Bearing wanted for the front hanging points of a mower deck, 800 a year.

At each point a lug on the deck, 8 mm thick with a 20 mm hole, hangs on a steel pin of 15.9 mm. The pin passes through a lift lever beside the lug. The gap between lug and lever is 2.5 mm, and the two must not rub off each other's coating. Over the full range of cutting heights the lever turns by 47 degrees against the lug, slowly and a few times an hour.

With bumps, and most of the weight on one side, the load is 1.2 kN across the pin. Dust and wet clippings get in, and nobody will grease it.

Slow swings, dirt and no grease call for a plain bearing that won't rust to its pin. Phosphor bronze does that, turned complete from bar.

The bore is turned to 16 mm, 0.1 more than the pin; pressing the bush in closes it by about 0.03 and leaves 0.07. Over the bush's 10 mm length, 1.2 kN gives 1,200 / (16 × 10) = 7.5 MPa on average, which is light for bronze. But the lever, 8 mm thick, holds the pin on one side only, its middle 9.5 mm from the bush's, so 1,200 × 9.5 = 11,400 N mm tilts the pin. If bush and lever take half each, the bush's edge gets 6 × 5,700 / (16 × 10²) = 21 MPa more, 29 in all. Bronze carries that at such slow swings, though it will wear there first.

The body is 8 mm long, as thick as the lug, and 0.04 mm larger than the hole, so it presses in and stays. Its first millimetre tapers to start it straight.

A flange of 26 mm, 2 mm thick, fills the gap towards the lever except for 0.5 mm of play. Steel then rubs on bronze and the two coated faces never meet. The bore's edges have 0.3 mm chamfers so that the pin enters without scraping.

CAD program (FreeCAD, mm):

```python
"""Lug bush."""

import FreeCAD as App
import Part
from FreeCAD import Vector

ARM_T = 8
LUG_BUSH = (16, 20, ARM_T, 26, 2)
PRESS = 0.04


def turned(profile):
    """The half section of a round piece: radius and height."""
    points = [Vector(r, 0, z) for r, z in profile]
    return Part.Face(Part.makePolygon(points + points[:1]))


def bush_profile(seat, length, collar, t):
    r = (seat + PRESS) / 2
    return [(r - 0.4, -length), (r, 1 - length), (r, 0), (collar / 2, 0), (collar / 2, t)]


def bush(*sizes):
    bore, length, t = sizes[0] / 2, sizes[2], sizes[4]
    section = turned([(bore + 0.3, -length), *bush_profile(*sizes[1:]), (bore + 0.3, t), (bore, t - 0.3), (bore, 0.3 - length)])
    return section.revolve(Vector(0, 0, 0), Vector(0, 0, 1), 360)


result = bush(*LUG_BUSH)
Part.show(result)
```
